This is the moving table of a six-legged motion platform, and the payload bolts onto it. We need 50 a year.

Take the centre of the underside as datum. Six swivel housings bolt up from below on a 243 mm radius, at 22°, 98°, 142°, 218°, 262° and 338° from the front. Each is 74 mm across, with a centring rim 45.96 mm in diameter and 2.5 mm high. Its four M6 screws stand on a 60 mm circle, at 45° to the radius, and reach 9.5 mm past its face.

On top, customers' fixtures need eight M8 threads on a 200 mm circle. An antenna foot with eight M8 threads on a 170 mm circle is bolted from below. Its lead needs a 60 mm hole in the middle.

The load is 1,500 N down and 500 N sideways, centred up to 300 mm above the face. The legs must accelerate this piece too, so keep it light. Indoor use.

The legs carry every kilogram of this plate, so it is 6061-T6: about 11 kg at 600 mm diameter and 15 mm thickness, where steel would weigh three times as much. The housings reach out to 243 + 37 = 280 mm, which leaves 20 mm of plate outside them.

The M6 threads set the thickness. They are blind, so that the payload face stays plain: tapped 11 mm and drilled 12.6 mm deep, with 2.4 mm left above, and 0.9 mm over the drill's point. Pockets of 46 mm, 3 mm deep, centre the housings and leave 0.5 mm over their rims.

The M8 threads on 200 mm go right through. The 170 mm circle has plain 9 mm holes, turned half a pitch from the threads.

A laser-cut blank is milled from both sides, its through holes are drilled in a jig, and it is powder coated. Masks of 76 mm keep the powder off the housings' seats, with their pockets and M6 threads, and plugs keep it out of the M8 threads. A coat of only 0.06 mm would narrow the pockets by 0.12 mm, and the rims have 0.04 mm of play.

The model, in CadQuery:

```python
"""Top plate. z = 0 is the underside."""

import math
import cadquery as cq

UPPER_R, UPPER_HALF = 243, 22  # circle of the upper joints; half the angle within a pair
CLEAR = {3: 3.4, 4: 4.5, 5: 5.5, 6: 6.6, 8: 9}  # clearance holes
PITCH = {3: 0.5, 4: 0.7, 5: 0.8, 6: 1, 8: 1.25}
SEAT_PCD = 60  # four M6, also in the swivel housing
TOP_D, TOP_T, TOP_EDGE = 600, 15, 1
TOP_CABLE_HOLE = 60
PAYLOAD_PCD, ANTENNA_PCD, PAYLOAD_HOLES = 200, 170, 8  # tapped M8 for any payload; through holes for the antenna's foot
TOP_PILOT_DEPTH, TOP_TAP_DEPTH, TOP_DRILL_DEPTH = 3, 11, 12.6
SWIVEL_PILOT = 46


def around(r, angle):
    return (r * math.sin(math.radians(angle)), -r * math.cos(math.radians(angle)))


def ring(pcd, count, start=0):
    return [(pcd / 2 * math.cos(a), pcd / 2 * math.sin(a)) for a in (math.radians(start + k * 360 / count) for k in range(count))]


LEGS = range(6)
LEG_PAIR = (300, 60, 60, 180, 180, 300)
LEG_SIDE = (1, -1, 1, -1, 1, -1)
UPPER = [around(UPPER_R, LEG_PAIR[i] + LEG_SIDE[i] * (60 - UPPER_HALF)) for i in LEGS]
SWIVEL = [cq.Plane(origin=(x, y, 0), xDir=(x, y, 0), normal=(0, 0, 1)) for x, y in UPPER]


def flat(plane, points):
    return [plane.toWorldCoords(p).toTuple()[:2] for p in points]


SEAT_SCREWS = ring(SEAT_PCD, 4, 45)
TOP_M6 = [p for i in LEGS for p in flat(SWIVEL[i], SEAT_SCREWS)]
PAYLOAD_SCREWS = ring(PAYLOAD_PCD, PAYLOAD_HOLES, 180 / PAYLOAD_HOLES)
ANTENNA_SCREWS = ring(ANTENNA_PCD, PAYLOAD_HOLES)

plate = (
    cq.Workplane("XY")
    .circle(TOP_D / 2)
    .circle(TOP_CABLE_HOLE / 2)
    .extrude(TOP_T)
    .edges("%CIRCLE")
    .chamfer(TOP_EDGE)
    .faces(">Z")
    .workplane(origin=(0, 0, TOP_T))
    .pushPoints(PAYLOAD_SCREWS)
    .hole(8)
    .pushPoints(ANTENNA_SCREWS)
    .hole(CLEAR[8])
)

# pilots of the swivels
pilots = cq.Workplane("XY").pushPoints(UPPER).circle(SWIVEL_PILOT / 2).extrude(TOP_PILOT_DEPTH)

# blind, so that the top face stays plain
taps = cq.Workplane("XY").pushPoints(TOP_M6).circle(6 / 2).extrude(TOP_TAP_DEPTH)
drills = cq.Workplane("XY").pushPoints(TOP_M6).circle((6 - PITCH[6]) / 2).extrude(TOP_DRILL_DEPTH)

result = plate.cut(pilots).cut(taps).cut(drills)
```
